- Carries a small motor's two terminals and insulates them from its steel case; it also pushes the two magnets home while their glue is wet.
- Datum: the end plate's inner face and the rotor's axis; x and y seen from the front, distances forward.
- Case, inside: 14.5 mm round, flattened to 10.8 mm in y. The lower flat has a notch 2 mm wide, which must set the brushes' angle.
- Magnets: on the curved sides, between radii of 5 and 7.2 mm, rear ends at 7.65 mm.
- End plate: 0.5 mm thick, with openings 1.8 by 3.1 mm at (5, −1.3) and (−5, 1.3).
- Terminals: blades 0.3 by 1.6 mm, pushed in from the front through those openings. A head stops each on this part's floor; barbs 1.9 mm across, 0.95 mm behind the datum, keep it from being pushed back in.
- Centre: a bearing 4.03 mm across stands 0.3 mm in; the 3.6 mm commutator spins from 0.65 mm on.
- 200,000 a year.

One moulding can insulate, locate and push, so I make it a nylon cup. Its floor is 0.8 mm thick, with a 4.23 mm hole that clears bearing and commutator.

Two skirts rise 7.65 mm to the magnets' ends. They stand only at the two sides, where the magnets are; over the middle of the flats the wall stops at 2.5 mm. With half a degree of draft on each face, a skirt thins from 0.82 mm at its foot to 0.7 at its tip and still bears on the magnet.

Behind the floor two glands, 1.7 by 3 mm, pass through the end plate and stand 0.4 mm proud of it, so that no live blade comes near the steel. Their slots are 1.55 mm long for a 1.6 mm blade, which therefore starts without shake. But nylon creeps, and softens when a wire is soldered on, so it is the barbs, caught behind the gland, that hold the blade against a push from the rear. A key 1.95 mm wide fits the case's notch and fixes the angle.

CAD program (FreeCAD, mm):

```python
"""Brush holder. A cup whose skirts bear on the magnets; two glands lead the terminals through the end plate.

The part's z = 0 is the end plate's inner face; the heights named *_Z count from the motor's front face instead.
"""

import math

import FreeCAD as App
import Part
from FreeCAD import Vector

PLAY = 0.05
ROTOR_END_PLAY = 0.15
TIGHT = 0.03
EDGE = 0.1  # room all round the bearing
CAN_D = 15.5
CAN_FLATS = 11.8
CAN_L = 27
CAN_CORNER = 0.7
WALL, LEAST_CORNER = 0.5, 0.25
BOSS_D = 5
BOSS_H = 1.7
STAKE_DEEP = 0.3
KEY_W = 2  # the notch in the case's lower flat, which sets the brushes' angle
END_PLATE_Z = -CAN_L + 2 * STAKE_DEEP + WALL  # its inner face
BEARING_D, BEARING_L = BOSS_D - 2 * WALL + TIGHT, 2
FRONT_BEARING_Z = BOSS_H - WALL - BEARING_L
WASHER_T = 0.2
SHEET_T, SHEETS = 0.5, 28
CORE_L = SHEET_T * SHEETS
STAR_T = 0.6
TUBE_L = 2
CORE_TOP_Z = FRONT_BEARING_Z - ROTOR_END_PLAY - WASHER_T - TUBE_L - STAR_T
CORE_Z = CORE_TOP_Z - CORE_L
CORE_MID_Z = CORE_Z + CORE_L / 2
MAGNET_L = 15
MAGNET_Z = CORE_MID_Z - MAGNET_L / 2
FLOOR_T, FLOOR_FILLET, SKIRT_T, DRAFT, RIM_H = 0.8, 0.25, 0.8, 0.5, 2.5
SKIRT_H = MAGNET_Z - END_PLATE_Z  # the skirts push the magnets home while their glue is wet
SKIRT_X = 3.6
TERMINAL_X, TERMINAL_Y = 5, -1.3
TERMINAL_T = 0.3
TERMINAL_W = 1.6
GLAND_W, GLAND_L, GLAND_H = 1.7, 3, 0.9
TERMINALS = [(TERMINAL_X, TERMINAL_Y), (-TERMINAL_X, -TERMINAL_Y)]


def can_outline(inset=0, corner=LEAST_CORNER, z=0):
    """The motor's flat-sided section at height z, drawn in by inset."""
    radius = CAN_D / 2 - inset
    flat = CAN_FLATS / 2 - inset
    corner = max(CAN_CORNER - inset, corner)
    y = flat - corner
    x = math.sqrt((radius - corner) ** 2 - y ** 2)
    a = math.atan2(y, x)

    def arc(cx, cy, r, start, end):
        circle = Part.Circle(Vector(cx, cy, z), Vector(0, 0, 1), r)
        return Part.ArcOfCircle(circle, start, end).toShape()

    return Part.Wire([
        arc(0, 0, radius, -a, a),
        arc(x, y, corner, a, math.pi / 2),
        Part.LineSegment(Vector(x, flat, z), Vector(-x, flat, z)).toShape(),
        arc(-x, y, corner, math.pi / 2, math.pi - a),
        arc(0, 0, radius, math.pi - a, math.pi + a),
        arc(-x, -y, corner, math.pi + a, 3 * math.pi / 2),
        Part.LineSegment(Vector(-x, -flat, z), Vector(x, -flat, z)).toShape(),
        arc(x, -y, corner, 3 * math.pi / 2, 2 * math.pi - a),
    ])


def drafted(inset, corner, z, taper):
    """The section raised by SKIRT_H from z, narrowing upwards by taper degrees a side."""
    d = SKIRT_H * math.tan(math.radians(taper))
    return Part.makeLoft(
        [can_outline(inset, corner, z), can_outline(inset + d, corner - d, z + SKIRT_H)], True, True
    )


outside = drafted(WALL + PLAY / 2, SKIRT_T, 0, DRAFT)
inside = drafted(WALL + SKIRT_T + PLAY, 2 * FLOOR_FILLET, FLOOR_T, -DRAFT)
inside = inside.makeFillet(FLOOR_FILLET, [e for e in inside.Edges if abs(e.CenterOfMass.z - FLOOR_T) < 1e-3])
holder = outside.cut(inside)

gap_low_x = SKIRT_X - SKIRT_H * math.tan(math.radians(2 * DRAFT))
gap = Part.Face(Part.makePolygon([
    Vector(-gap_low_x, -CAN_FLATS, RIM_H),
    Vector(gap_low_x, -CAN_FLATS, RIM_H),
    Vector(SKIRT_X, -CAN_FLATS, RIM_H + SKIRT_H),
    Vector(-SKIRT_X, -CAN_FLATS, RIM_H + SKIRT_H),
    Vector(-gap_low_x, -CAN_FLATS, RIM_H),
])).extrude(Vector(0, 2 * CAN_FLATS, 0))
gap = gap.makeFillet(SKIRT_T, [
    e for e in gap.Edges
    if abs(e.CenterOfMass.z - RIM_H) < 1e-3 and abs(e.Length - 2 * CAN_FLATS) < 1e-3
])
holder = holder.cut(gap)

key_w = KEY_W - PLAY
key = Part.makeBox(key_w, CAN_FLATS / 2, FLOOR_T, Vector(-key_w / 2, -CAN_FLATS / 2, 0))
holder = holder.fuse(key).removeSplitter()
holder = holder.cut(Part.makeCylinder(BEARING_D / 2 + EDGE, 3 * FLOOR_T, Vector(0, 0, -FLOOR_T)))

glands, slots = [], []
slot_w = TERMINAL_W - PLAY
for x, y in TERMINALS:
    gland = Part.makeBox(GLAND_W, GLAND_L, GLAND_H, Vector(x - GLAND_W / 2, y - GLAND_L / 2, -GLAND_H))
    glands.append(gland.makeFillet(WALL, [e for e in gland.Edges if abs(e.CenterOfMass.z + GLAND_H / 2) < 1e-3]))
    slots.append(Part.makeBox(
        TERMINAL_T, slot_w, FLOOR_T + GLAND_H, Vector(x - TERMINAL_T / 2, y - slot_w / 2, -GLAND_H)
    ))
holder = holder.multiFuse(glands).removeSplitter()
for slot in slots:
    holder = holder.cut(slot)

result = holder
Part.show(result)
```
